At 3,500 rpm this rotor carries three free-swinging blades under a robotic mower, each pulling outward with 28 N and now and then hitting a stone. It is screwed under a hub whose flange face is z = 0, z up: flange 38 mm, spigot 12 mm reaching 2.5 down, three M4 threads on a 28 mm circle. The blades are 35 x 18 x 0.6 mm, with the hole 8.5 from one end, and pivot 73 mm from the centre on M4 screws with a 6 x 1 mm shoulder, whose heads lie at z = -5. Each screw enters a headed brass insert that needs a 5.6 mm hole 7.1 deep. Fixed guard ribs begin at z = 9 above, and beyond a radius of 84 they sweep down to the guard's skirt. Wet grass is constant; 20,000 a year.

Blade strikes rule out a brittle plastic, and a metal disc would need separate bosses for the inserts. I mould it in glass-filled PA6, which is tough and holds the inserts well. At its rim the spin alone causes only about 1,360 x 30² = 1.2 MPa.

- **Diameter:** 164 mm. A blade that has folded back reaches a radius of 81.9 mm, so it ends level with the disc's edge.
- **Section:** a 3 mm plate with a raised rim and six ribs, all on top. The rim ends at z = 4, 5 mm under the guard's ribs, and the underside is flat except at the pivots, so grass slides past.
- **Pivots:** each insert goes in from above, so its head rests on the boss and a blade can't pull it out downward. A 1 mm pad below keeps the blade off the plate, and the shoulder leaves it 0.4 mm to swing freely.
- **Centre:** a 12.1 mm hole fits the hub's spigot and keeps the disc concentric.

The model, in build123d:

```python
"""Blade disc. Here z = 0 is the ground, and the hub's flange face lies at z = 35."""

import math
from build123d import *

CLEAR_D = 4.4
CUT_Z = 30
BLADES, BLADE_R = 3, 73
SHOULDER_L = 1
DISC_R, DISC_Z, DISC_T = 82, 32, 3
HUB_Z = DISC_Z + DISC_T
HUB_FLANGE_D = 38
HUB_SPIGOT_D = 12
HUB_PCD = 28
INSERT_D = 5.6
INSERT_L = 7.1


def tan(degrees):
    return math.tan(math.radians(degrees))


def polar(r, degrees):
    return r * math.cos(math.radians(degrees)), r * math.sin(math.radians(degrees))


def both(half):
    """A symmetric outline, from the corners of its half at +y."""
    return [*half, *((x, -y, r) for x, y, r in reversed(half))]


def oblong(x0, x1, half, r=0):
    return both([(x0, half, r), (x1, half, r)])


def outline(corners, grow=0):
    """The face within corners (x, y, radius), larger by grow all round."""
    points = [Vector(x, y) for x, y, _ in corners]
    hand = math.copysign(1, sum(a.cross(b).Z for a, b in zip(points, points[1:] + points[:1])))
    runs = []
    for before, p, after, (*_, r) in zip(points[-1:] + points, points, points[1:] + points[:1], corners):
        u, v = (p - before).normalized(), (after - p).normalized()
        p += (u + v).cross(Vector(0, 0, hand)) * (grow / (1 + u.dot(v)))
        r = r and max(r + grow * math.copysign(1, hand * u.cross(v).Z), 0.2)
        half_turn = math.radians(u.get_angle(v)) / 2
        reach = r * math.tan(half_turn)
        runs.append((p - u * reach, p + (v - u).normalized() * r * (1 / math.cos(half_turn) - 1), p + v * reach) if r else (p,))
    edges = []
    for run, following in zip(runs, runs[1:] + runs[:1]):
        edges += [Edge.make_three_point_arc(*run)] if len(run) > 1 else []
        edges.append(Edge.make_line(run[-1], following[0]))
    return Face(Wire(edges))


def block(corners, z0, z1, grow=0, draft=1):
    """An outline at z0, drawn to z1, toward which it narrows by the draft."""
    face = outline(corners, grow).moved(Pos(0, 0, z0))
    if not draft:
        return Solid.extrude(face, (0, 0, z1 - z0))
    far = outline(corners, grow - abs(z1 - z0) * tan(draft)).moved(Pos(0, 0, z1))
    return Solid.make_loft([face.outer_wire(), far.outer_wire()], ruled=True)


def post(d, z0, z1, draft=0):
    """A boss or hole of diameter d at z0, narrowing toward z1 by the draft."""
    plane, h = Plane((0, 0, z0), x_dir=(1, 0, 0), z_dir=(0, 0, z1 - z0)), abs(z1 - z0)
    return Solid.make_cone(d / 2, d / 2 - h * tan(draft), h, plane) if draft else Solid.make_cylinder(d / 2, h, plane)


def turned(profile):
    """A solid of revolution about z, from its corners (r, z) or (r, z, radius)."""
    return Solid.revolve(Plane.XZ * outline([(*p, 0)[:3] for p in profile]), 360, Axis.Z)


CUT = Mode.SUBTRACT
HUB_SCREWS = [polar(HUB_PCD / 2, 60 + 120 * k) for k in range(3)]
PAD_Z = CUT_Z + SHOULDER_L

with BuildPart() as disc:
    add(turned([(0, DISC_Z), (DISC_R, DISC_Z), (DISC_R - 0.2, HUB_Z + 4), (DISC_R - 2.4, HUB_Z + 4), (DISC_R - 2.6, HUB_Z, 1), (0, HUB_Z)]))
    with PolarLocations(0, 2 * BLADES):
        add(block(oblong(HUB_FLANGE_D / 2 + 2, DISC_R - 1.5, 1), HUB_Z, PAD_Z + INSERT_L))
    with PolarLocations(BLADE_R, BLADES):
        add(post(11, DISC_Z, PAD_Z, 3))
        add(post(11.5, HUB_Z, PAD_Z + INSERT_L, 1))
        add(post(INSERT_D, PAD_Z, PAD_Z + INSERT_L), mode=CUT)  # the insert goes in from above, so the blade hangs on its head
    add(post(HUB_SPIGOT_D + 0.1, DISC_Z, HUB_Z), mode=CUT)
    with Locations(*HUB_SCREWS):
        add(post(CLEAR_D, DISC_Z, HUB_Z), mode=CUT)

result = disc.part
```
